- Keeps dirt out of a small motor connector during transport and storage. The installer pulls it off by hand and throws it away.
- Datum: connector axis and the barrel's rim.
- Barrel: 16 mm outside, standing 8 mm above a 22 mm square flange, with a shallow groove partway down.
- Four screw heads stand on the flange; their washers come within 9.5 mm of the axis.
- No load but handling and vibration in a crate. It must not fall off.
- Indoor storage for months.
- Two a motor, 40,000 a year.

The cap has to grip without a latch and come off without a tool, so it is moulded in soft TPE. It stretches over the barrel and also slips off the mould's core without a slide.

The skirt is 8 mm deep and reaches the flange, covering the whole barrel. Its bore is 16 mm at the mouth, which starts easily, and narrows to 15.6 mm near the rim, where it grips.

The screws settle the wall. At 1.2 mm the skirt is 9.2 mm in radius and passes the washers with 0.3 mm to spare; a 1.6 mm wall would foul them. The closed crown rises 5 mm above the rim and is rounded at its tip.

CAD program (CadQuery, mm):

```python
"""Small dust cap."""

import cadquery as cq

SMALL_FLANGE_T = 1.5
SMALL_BARREL = (8, 9.5)


def section(points):
    """The half section of a round body."""
    outline = [p[:2] for p in points]
    half = cq.Sketch().polygon(outline + outline[:1])
    for r, z, radius in [p for p in points if len(p) == 3]:
        half = half.reset().vertices(cq.selectors.NearestToPointSelector((r, z, 0))).fillet(radius)
    return half.reset()


barrel_r = SMALL_BARREL[0]
depth = SMALL_BARREL[1] - SMALL_FLANGE_T
wall = 1.2
peak = 5

r = barrel_r + wall
cap = (
    cq.Workplane("XZ")
    .placeSketch(section([(barrel_r, -depth), (r, -depth), (r - 0.25, peak * 0.28, r * 0.36), (r * 0.22, peak * 0.8, r * 0.2), (0.7, peak, 0.8), (0, peak),
                          (0, peak * 0.85 - wall), (barrel_r - 2.5, peak * 0.42 - wall), (barrel_r - 0.2, -0.3)]))
    .revolve(360, (0, 0, 0), (0, 1, 0))
)

result = cap
```
